- Backbone of a wafer-pod opener on a tool's wall. x from the middle, y into the tool from the shut door's face, z up from the floor; mm.
- Wall at y 8: M8 threads at x ±200, z 1340 and x ±224, z 550; height adjusts ±10.
- The door, 366 × 315, radius 20, centre z 1066.5, draws back through it; its gasket seals behind. The pod's mouth stands just off a 381 × 330 rim at y 0.
- In front: lift rails at x ±45, z 345 to 815. Rods up to 19 across pass through at x ±85, sinking from z 793 to 433, with 12 mm lines 22 below.
- Stage brackets at x ±133.5 and a base at z 826 bring 68 N m.
- Connectors pass at x ±94, z 358. Jacks, legs, trim and guard mount too.
- Other parts weigh about 46 kg (estimate) of 80 allowed. Fitters' hours are scarce; 600 a year.

Door, lift and stage must line up with little fitting work. I therefore mill their seats into one 6061-T6 plate, 16 thick and black anodised. Separate pads would have to be shimmed to each other.

- **Mass:** 7.3 million mm³ × 2.7 g/cm³ is about 20 kg. Steel would weigh about 57 kg and take the port past 100 kg.
- **Door window:** 370 × 319 leaves 2 all round.
- **Rim:** a front pocket 9 deep surrounds a rim 5.5 wide. The rim stands 1 proud of the pocket's floor, level with the shut door.
- **Rod slots:** 22 wide, they clear the rods by at least 1.5 a side. They run down to z 404, because the lines under the rods reach 405.
- **Wall slots:** 9 × 29 gives the M8 bolts their ±10.
- **Stage screws:** they enter from behind. Their heads end 0.5 below the back, so the plate lies flat on the wall.
- **Earth:** the port's earth runs through this plate, by ring terminals under two M4 screws on the front at x ±106, z 403. Anodising, about 0.02 thick, would insulate them, so each ring has a bare seat, 10 across and 0.1 deep. The plate's maker mills both seats after anodising, which leaves the fitters nothing to scrape.

The model, in CadQuery:

```python
"""Frame plate."""

import cadquery as cq

FRONT, BACK, DOWN = ("XZ", 1), ("XZ", -1), ("XY", -1)  # a plane, and the way along its normal
SIDES = (-1, 1)
SHEET = 1.5
WASHER_T = 0.8
PRESS = 0.02
LOAD_HEIGHT = 900
DOOR_ABOVE = 166.5
LIFT_STROKE = 360
DOOR_Z = LOAD_HEIGHT + DOOR_ABOVE
FRAME_W, FRAME_FRONT, FRAME_BACK, FRAME_BOTTOM, FRAME_TOP = 472, -8, 8, 92, 1376
FRAME_T, TOE_W, TOE_HIGH = FRAME_BACK - FRAME_FRONT, 368, 9
DOOR_W = 366
DOOR_H = 315
DOOR_R = 20
DOOR_GAP = 2
RIM_W = 5.5
LAND_Y = 1
WALL_BOLTS, HEIGHT_RANGE = [(s * x, z) for x, z in ((200, 1340), (224, 550)) for s in SIDES], 20  # M8 into the tool's wall (SEMI E63), in slots for load heights of 890 to 910
JACK_X = 190
JACK_Z = (FRAME_BOTTOM, FRAME_BOTTOM + 25)
EYE_X, EYE_D = 100, 8  # for two eye bolts, under the header
MOUTH_W, MOUTH_BOTTOM, MOUTH_TOP, MOUTH_R = 400, 893, 1243, 3.5
LAMP_Z = 1273
LINK_DEEP = 20
LINK_Z = 262
LINK_PLATE_T = 3
SPARE_HOLE = (104, 304)
GUARD_W = 412
SERVICE_X = 94
SERVICE_Z = 358
SERVICE_T = 3
BEAM_Z, BEAM_HEAD_T, BEAM_SUNK = (878, 1262), 8, 3  # wafer protrusion beam; the pod's door passes its sunk heads by 6
BASE_TOP = 832
BASE_BOTTOM = 820
BASE_MIDDLE = (BASE_TOP + BASE_BOTTOM) / 2
WEDGE_W = 282
GUSSET_T = 12
GUSSET_X = WEDGE_W / 2 - SHEET - GUSSET_T / 2
CLIP_ARM = 9
CLIP_T = 1.6
LUG_T = 0.8
EARTH_D = 4
EARTH_SEAT_D, EARTH_SEAT_DEEP = 10, 0.1  # bare metal under the earth's ring terminals
LARGE_BUSH = 19
SMALL_BUSH = 14
FRAME_RUN_X = -202
LAMP_RUN_X = -165
EARTH_X = 106
SENSOR_HOLE_X, LEAD_POCKET_W = 36, 18  # the leads of door sensor and beam receiver lie sunk in the frame's back, and cross it under the deck
LINK_RUN_Z = 307
LAMP_PLUGS = {"lamps": (-110, -13), "emitter": (-90, -13)}
LEG_X = 152.5
ROD_Z = 793
ROD_X = 85
ROD_SLOT_W = 22
LIFT_RAIL_X = 45
LIFT_RAIL_Z = 580
CARRIAGE_BOTTOM = -88
BUMPER_H = 5
BUMPER_X = 16
SUPPORT_T = 14
SUPPORT_TOP = ROD_Z + CARRIAGE_BOTTOM - LIFT_STROKE - BUMPER_H
DOOR_T = 14
RAIL_PIN_D, RAIL_PIN_L, RAIL_PIN_PROUD = 4, 10, 2.5  # one rail of each pair is laid against pins, and so are its blocks
DOWEL_D = 6
SENSOR_SIZE, SENSOR_L, SENSOR_GAP = 12, 28, 1  # each end sensor sees its target through its top
RAIL_W, RAIL_L, RAIL_PITCH, RAIL_SEAT = 15, 470, 40, 5.5
RAIL_HOLES = int(RAIL_L // RAIL_PITCH) + 1

LIFT_RAIL_PINS = [(LIFT_RAIL_X + (RAIL_W + RAIL_PIN_D) / 2, LIFT_RAIL_Z + k * 200) for k in (-1, 0, 1)]
SHUT_SENSOR = (75, DOOR_T - SENSOR_GAP - SENSOR_SIZE, 850)  # sunk in the frame, it faces the door arm
LAMP_HOLE, EMITTER_HOLE = ((x, LAMP_Z + z) for x, z in LAMP_PLUGS.values())
FRAME_BUSHES = [LAMP_HOLE, (LAMP_RUN_X, 805)]
SENSOR_BUSH = (SENSOR_HOLE_X, SHUT_SENSOR[2])
PITCH = {3: 0.5, 4: 0.7, 5: 0.8, 6: 1, 8: 1.25}
CLEARANCE = {4: 4.5, 5: 5.5, 6: 6.6, 8: 9}
COUNTERBORE = {4: 8, 5: 10, 6: 11}


class Screws:
    """A set of like screws: the way they point, the level where their heads bear, and their seats on it."""

    def __init__(self, d, length, way, level, seats):
        self.d = d
        self.length = length
        self.way = way
        self.level = level
        self.seats = seats


FRAME_CLIP_SCREWS = Screws(3, 6, FRONT, FRAME_BACK + CLIP_T, [
    (FRAME_RUN_X + 3 + CLIP_ARM, 865), *[(FRAME_RUN_X - CLIP_ARM, 935 + k * 95) for k in range(4)], (-155, 1272 + CLIP_ARM)])
EMITTER_CLIP_SCREW = Screws(3, 6, FRONT, FRAME_BACK + CLIP_T, [(-45, BEAM_Z[1] + CLIP_ARM)])
LINK_CLIP_SCREW = Screws(3, 6, BACK, FRAME_FRONT - CLIP_T, [(-78, LINK_RUN_Z + CLIP_ARM)])
SUNK_M6 = FRAME_BACK - 6.5
HEADER_SCREWS = Screws(4, 10, DOWN, FRAME_TOP + SHEET, [(x, 0) for x in (-170, 0, 170)])
BEZEL_SCREWS = Screws(4, 20, FRONT, FRAME_BACK - 5, [(s * 215, z) for s in SIDES for z in (900, 1075, 1250)])
LINK_PLATE_SCREWS = Screws(4, 12, BACK, FRAME_FRONT - LINK_PLATE_T - WASHER_T, [(s * 35.5, 268) for s in SIDES])
LINK_SCREWS = Screws(3, 25, BACK, FRAME_FRONT - LINK_PLATE_T - LINK_DEEP + 3, [(s * 21, LINK_Z + 21) for s in SIDES])
GUARD_SCREWS = Screws(4, 10, FRONT, FRAME_BACK + SHEET, [(s * (GUARD_W / 2 - 12), z) for s in SIDES for z in (425, 600, 775)])
SERVICE_SCREWS = Screws(4, 10, FRONT, FRAME_BACK + SERVICE_T, [(x, SERVICE_Z) for x in (-146, -20, 20, 146)])
BEAM_SCREWS = Screws(3, 10, FRONT, FRAME_BACK - BEAM_SUNK + BEAM_HEAD_T - 3.5, [(s * 10, z) for s in SIDES for z in BEAM_Z])
LEG_SCREWS = Screws(6, 30, BACK, -26, [(s * LEG_X, 121) for s in SIDES])
LEG_TOP_SCREWS = Screws(6, 20, FRONT, SUNK_M6, [(s * LEG_X, 180) for s in SIDES])
GUSSET_SCREWS = Screws(6, 25, FRONT, SUNK_M6, [(s * GUSSET_X, z) for s in SIDES for z in (410, 530, 650, 770)])
BASE_SCREWS = Screws(6, 25, FRONT, SUNK_M6, [(x, BASE_MIDDLE) for x in (-165, -60, 60, 165)])
BASE_DOWELS = [(s * 110, BASE_MIDDLE) for s in SIDES]
JACK_BLOCK_SCREWS = Screws(6, 30, FRONT, FRAME_BACK + 20.5, [(s * JACK_X + t * 15, sum(JACK_Z) / 2) for s in SIDES for t in SIDES])
EARTH_SCREWS = Screws(EARTH_D, 8, BACK, FRAME_FRONT - LUG_T - WASHER_T, [(s * EARTH_X, SERVICE_Z + 45) for s in SIDES])
SHUT_SENSOR_SCREW = Screws(3, 14, FRONT, SHUT_SENSOR[1] + 8.5, [(SHUT_SENSOR[0], SHUT_SENSOR[2])])
LIFT_RAIL_SCREWS = Screws(3, 12, BACK, FRAME_FRONT - RAIL_SEAT, [
    (s * LIFT_RAIL_X, LIFT_RAIL_Z + (k - (RAIL_HOLES - 1) / 2) * RAIL_PITCH) for s in SIDES for k in range(RAIL_HOLES)])
SUPPORT_SCREWS = Screws(5, 20, FRONT, FRAME_BACK - 5.5, [(s * BUMPER_X, SUPPORT_TOP - SUPPORT_T / 2) for s in SIDES])


def upright(y):
    """A workplane across the frame at y; it extrudes to the front."""
    return cq.Workplane("XZ", origin=(0, y, 0))


def rounded(centres, w, h, radius, start, end):
    """Blocks with rounded corners, from y = start to end."""
    return upright(end).pushPoints(centres).rect(w, h).extrude(end - start).edges("|Y").fillet(radius)


def door_outline(grown, start, end):
    return rounded([(0, DOOR_Z)], DOOR_W + 2 * grown, DOOR_H + 2 * grown, DOOR_R + grown, start, end)


def rounds(points, way, level, d, length):
    """Cylinders that run along way from points at a level."""
    plane, sign = way
    origin = (0, 0, level) if plane == "XY" else (0, level, 0)
    return cq.Workplane(plane, origin=origin).pushPoints(points).circle(d / 2).extrude(sign * length)


def clear(body, screws, sink):
    """Clearance holes for a set of screws, counterbored from sink above the heads' seats."""
    body = body.cut(rounds(screws.seats, screws.way, screws.level, CLEARANCE[screws.d], screws.length))
    return body.cut(rounds(screws.seats, screws.way, screws.level, COUNTERBORE[screws.d], -sink))


def tap(body, screws, through=0):
    """Tapped holes for a set of screws: two pitches past their tips and drilled two more, or on through."""
    pitch = PITCH[screws.d]
    for d, depth in ((screws.d, screws.length + 2 * pitch + through), (screws.d - pitch, screws.length + 4 * pitch)):
        body = body.cut(rounds(screws.seats, screws.way, screws.level, d, depth))
    return body


piece = (
    upright(FRAME_BACK)
    .polyline([
        (TOE_W / 2 - TOE_HIGH, FRAME_BOTTOM - TOE_HIGH), (TOE_W / 2, FRAME_BOTTOM), (FRAME_W / 2, FRAME_BOTTOM), (FRAME_W / 2, FRAME_TOP),
        (-FRAME_W / 2, FRAME_TOP), (-FRAME_W / 2, FRAME_BOTTOM), (-TOE_W / 2, FRAME_BOTTOM), (-TOE_W / 2 + TOE_HIGH, FRAME_BOTTOM - TOE_HIGH)])
    .close()
    .extrude(FRAME_T)
    .edges(cq.selectors.BoxSelector((-TOE_W / 2 - 1, -1, FRAME_BOTTOM - 1), (TOE_W / 2 + 1, 1, FRAME_BOTTOM + 1)))
    .fillet(8)
)

# The pod's mouth enters a pocket and stands off a rim that is level with the door (SEMI E62)
piece = (
    piece
    .cut(rounded([(0, (MOUTH_BOTTOM + MOUTH_TOP) / 2)], MOUTH_W, MOUTH_TOP - MOUTH_BOTTOM, MOUTH_R, FRAME_FRONT, LAND_Y))
    .union(door_outline(DOOR_GAP + RIM_W, 0, LAND_Y))
    .cut(door_outline(DOOR_GAP, FRAME_FRONT, FRAME_BACK))
)

# Slots for the guide rods and the door's lines under them, and windows for the connectors
rod_slots = (
    upright(FRAME_BACK)
    .pushPoints([(s * ROD_X, ROD_Z - LIFT_STROKE / 2 - 9) for s in SIDES])
    .slot2D(LIFT_STROKE + ROD_SLOT_W + 18, ROD_SLOT_W, 90)
    .extrude(FRAME_T)
)
wall_slots = upright(FRAME_BACK).pushPoints(WALL_BOLTS).slot2D(HEIGHT_RANGE + CLEARANCE[8], CLEARANCE[8], 90).extrude(FRAME_T)
windows = rounded([(s * SERVICE_X, SERVICE_Z) for s in SIDES], 60, 36, 6, FRAME_FRONT, FRAME_BACK)
piece = piece.cut(rod_slots).cut(windows).cut(wall_slots)

# Pockets for the protrusion sensors and the door sensor; the leads of the lower one and of the door sensor lie sunk, clear of the door arm
piece = piece.cut(rounded([(0, z) for z in BEAM_Z], 35, 19, 3.5, FRAME_BACK - BEAM_SUNK, FRAME_BACK))
x, floor, z = SHUT_SENSOR
half, far, near, beam = LEAD_POCKET_W / 2, x + SENSOR_L / 2 + 4, 14, BEAM_Z[0]
corners = [
    (far, z - half, 3.5), (far, z + half, 3.5), (SENSOR_HOLE_X + half, z + half, 3.5), (SENSOR_HOLE_X + half, beam + 5, 12),
    (near, beam + 5, 3.5), (near, beam - 5, 3.5), (SENSOR_HOLE_X - half, beam - 5, 6), (SENSOR_HOLE_X - half, z - half, 3.5)]
pocket = upright(FRAME_BACK).polyline([(u, v) for u, v, _ in corners]).close().extrude(FRAME_BACK - floor)
for u, v, radius in corners:
    pocket = pocket.edges(cq.selectors.NearestToPointSelector((u, (floor + FRAME_BACK) / 2, v))).fillet(radius)
piece = piece.cut(pocket)

for d, depth in ((EYE_D, 18), (EYE_D - PITCH[EYE_D], 22)):
    piece = piece.cut(rounds([(s * EYE_X, 0) for s in SIDES], DOWN, FRAME_TOP, d, depth))
for points, d in ((FRAME_BUSHES, LARGE_BUSH), ([EMITTER_HOLE, SENSOR_BUSH], SMALL_BUSH), (BASE_DOWELS, DOWEL_D), ([SPARE_HOLE], 4)):
    piece = piece.cut(rounds(points, FRONT, FRAME_BACK, d, FRAME_T))
piece = piece.cut(rounds(LIFT_RAIL_PINS, BACK, FRAME_FRONT - RAIL_PIN_PROUD, RAIL_PIN_D - PRESS, RAIL_PIN_L + 2))
for screws in (BEZEL_SCREWS, LEG_TOP_SCREWS, GUSSET_SCREWS, BASE_SCREWS, SUPPORT_SCREWS):
    piece = clear(piece, screws, 8)
for screws in (HEADER_SCREWS, LINK_PLATE_SCREWS, LINK_SCREWS, GUARD_SCREWS, SERVICE_SCREWS, BEAM_SCREWS, LIFT_RAIL_SCREWS, JACK_BLOCK_SCREWS, EARTH_SCREWS,
               FRAME_CLIP_SCREWS, EMITTER_CLIP_SCREW, LINK_CLIP_SCREW):
    piece = tap(piece, screws)
piece = tap(piece, LEG_SCREWS, through=5)
piece = tap(piece, SHUT_SENSOR_SCREW, through=5)

# Spot faces for the earth's ring terminals, milled after anodising
piece = piece.cut(rounds(EARTH_SCREWS.seats, BACK, FRAME_FRONT, EARTH_SEAT_D, EARTH_SEAT_DEEP))

result = piece
```
